Under the battery of a combat robot we need something soft that takes up play and shock.

The bay's floor is flat, 43.6 x 139.6 mm, between two partitions and two rails. With the lid closed, copper bars under the pack lie 2.95 mm above the floor, and the cells themselves 3.75 mm. The pack weighs 0.54 kg and is pressed down by the lid. In a hard blow it may push with about 100 N. It is lifted out after every fight, while the pad stays stuck to the floor. One a year.

The pad must be thicker than its gap, or the pack would rattle. I take 4 mm foam. The lid squeezes it by 26% under the copper bars and by 6% under the cells, so it touches both and can still give in a blow.

It is a plain rectangle, 42.6 x 138.6 mm, which leaves 0.5 mm all round: enough to lay it in by hand without a rucked edge, while every cell still stands on foam. The corners have a 2 mm radius. A laser cuts the outline from sheet, so one pad needs no die.

CAD program (CadQuery, mm):

```python
"""Battery base pad."""

import cadquery as cq

THICK = 12.7
THIN = 4.8
BOX_W = 165
RAIL_Y = BOX_W / 2 - THICK  # inner face of a rail, from the robot's middle
PARTITION_X = (-43.7, 4.7)
BASE_PAD_T = 4


def pad(length, width, thickness, radius=2):
    return (
        cq.Workplane("XY")
        .rect(length, width)
        .extrude(thickness)
        .edges("|Z")
        .fillet(radius)
    )


length = PARTITION_X[1] - PARTITION_X[0] - THIN - 1
width = 2 * RAIL_Y - 1
thickness = BASE_PAD_T

result = pad(length, width, thickness)
```
